Slag and small offcuts fall from two hoppers through a floor plate into trays below. Close the space between hoppers and floor around half a bay, front or rear, so that the extraction blower does not suck in air there. The two halves of a bay meet on its cross centreline, y = 0.

Heights are from the top of the floor plate, x from the machine's centreline.
- Floor openings: x from 20 to 500 on both sides, y out to 150.
- Hopper mouths: x from 142 to 500 on both sides, y out to 150. The lowest corners of their plates are at z = 112.9.
- A fume duct runs lengthways through the middle. Its floor is 280 wide, underside at z = 100.

Hot slag slides along the walls. The welded bed goes through a furnace at 600 °C. We need 1800 a year.

Three walls are needed: two ends and one long side. One folded U does it, 3 mm S235, laser-cut with two bends and welded to the floor plate. The fourth side stays open, because the other half of the bay closes it.

The inside faces lie at x = ±500 and y = 150, flush with the openings, so there is no ledge for slag to build up on. The metal is all on the outside.

The walls are 110.8 mm high, which leaves about 2 mm under the hopper plates, and the notch leaves 2 mm under the duct's floor. Walls 112.8 mm high with a notch from z = 100 would leave 0.1 mm and nothing. That is too little: a welded bed is easily out by a millimetre or two, so duct and hoppers could land on the chute, or leave a gap that draws air. The gaps of about 2 mm are welded shut from outside once duct and hoppers are in, before the furnace.

The duct would cut through the long wall, so that wall has a notch 282 wide from z = 98 upward: 1 mm of play on each side of the duct's floor. Below the notch the wall runs on in one piece, and both mouths share one chute.

CAD program (CadQuery, mm):

```python
"""Chute."""

import cadquery as cq

PLATE = 3  # ducts and panels

BED_BOTTOM = 150
LOWER_BEAM = (150, 100, 8)
LOWER_TOP = BED_BOTTOM + LOWER_BEAM[1]
BAY = 1130
DUCT_W = 270
HOPPER_IN = DUCT_W / 2 + 7
HOPPER_MOUTH = (500, 150)
CHUTE_TOP, CHUTE_GAP = 260.8, 2  # the gap under duct and hoppers takes up the bed's error, and is welded shut


def make_chute():
    """Leads from both hoppers' mouths down to the floor plate, whose top is at z = 150 here; a bay's front and rear half meet in the middle."""
    x, y = HOPPER_MOUTH
    height = CHUTE_TOP - BED_BOTTOM
    floor = cq.Workplane("XY", origin=(0, 0, BED_BOTTOM))
    inside = (
        floor.box(2 * x, y, height, centered=(True, False, False))
        .edges("|Z and >Y")
        .fillet(PLATE)
    )
    duct_opening = cq.Workplane("XY", origin=(0, 0, LOWER_TOP - CHUTE_GAP)).box(
        2 * (HOPPER_IN - 1), BAY, CHUTE_TOP - LOWER_TOP + CHUTE_GAP, centered=(True, True, False)
    )
    return (
        floor.box(2 * (x + PLATE), y + PLATE, height, centered=(True, False, False))
        .edges("|Z and >Y")
        .fillet(2 * PLATE)
        .cut(inside)
        .cut(duct_opening)
    )


result = make_chute()
```
